Four of these hold two steel bars at an exact height and place over a steel plate, through a circuit board that must carry none of the load. That makes 1,200 a year.

Measured from the plate's face:
- The bar's underside sits at 6.3 mm.
- Plate and bar each have a reamed 7 mm hole on the same axis, 3 mm deep in the plate and 4.5 mm in the bar.
- Between them lie laminates up to 6 mm thick, with a 9.4 mm hole that may sit 0.2 mm off the axis.
- An M5 screw runs down the axis from bar to plate, pulling with up to 3 kN.
- The bar may shift sideways by no more than 0.02 mm.
- Plate and bar are stainless 430 and see 20 to 85 °C.

The screw and the locating fit share one axis, so the dowel is a sleeve. A 5.3 mm bore lets the M5 screw through. The Ø9 body is 6.3 mm long, and its two shoulders set the bar's height. It clears the 9.4 mm laminate hole by 0.2 mm all round, which is the offset to be allowed.

At each end a spigot 2 mm long and 6.99 mm across enters the reamed hole with 0.01 mm of play. It stops short of the 3 mm socket's floor, so only the shoulder seats. A 0.2 mm chamfer leads it in.

Each shoulder has π/4 × (9² − 7²) = 25 mm² of contact. At 3 kN that is 120 MPa, which 430 steel bears. The same steel as its neighbours keeps the fit unchanged by heat. It is a round part, so it is turned, and the spigots are ground to size.

Grinding leaves a radius in the corner where spigot meets shoulder, and one of 0.2 mm would hold a sharp-edged hole about 0.15 mm off the shoulder, so the bar would sit too high. Each spigot therefore has a groove at its root, 0.5 mm wide and 0.2 mm deep, which leaves 0.6 mm of wall round the bore. Between groove and chamfer, 1.3 mm of the spigot keeps its full diameter to locate the bar.

The model, in OpenSCAD:

```openscad
// Bar dowel.

$fn = 96;

BOARD_T = 4.8;  // held within 0.2
BACK_T = 11.4;
FIELD_T = 1;
BORE = 5.3;
SPIGOT = 7;
BODY = 9;
SPIGOT_L = 2;
SPIGOT_PLAY = 0.01;
SPIGOT_LEAD = 0.2;
RELIEF_W = 0.5;  // groove at each spigot's root, clear of the grinding wheel's corner
RELIEF_DEPTH = 0.2;
LIFT = 0.5;  // air between the laminates and the bar
BOARD_Z = BACK_T + BOARD_T;
FIELD_Z = BOARD_Z + FIELD_T;
CARRIER_Z = FIELD_Z + LIFT;
eps = 0.01;

module chamfered_cylinder(r, h, c) {
    hull() {
        cylinder(r = r, h = h - 2 * c, center = true);
        cylinder(r = r - c, h = h, center = true);
    }
}

// The shoulders set the bar's height, the spigots its place; its screw passes through.
// The origin is at mid-height, so the plate's face lies at z = -3.15.
module bar_dowel() {
    height = CARRIER_Z - BACK_T;
    length = height + 2 * SPIGOT_L;
    difference() {
        union() {
            difference() {
                chamfered_cylinder((SPIGOT - SPIGOT_PLAY) / 2, length, SPIGOT_LEAD);
                cylinder(d = BODY, h = height + 2 * RELIEF_W, center = true);
            }
            // the core, which is the floor of both grooves
            cylinder(d = SPIGOT - SPIGOT_PLAY - 2 * RELIEF_DEPTH, h = length - 2 * SPIGOT_LEAD, center = true);
            cylinder(d = BODY, h = height, center = true);
        }
        cylinder(d = BORE, h = length + 2 * eps, center = true);
    }
}

bar_dowel();
```
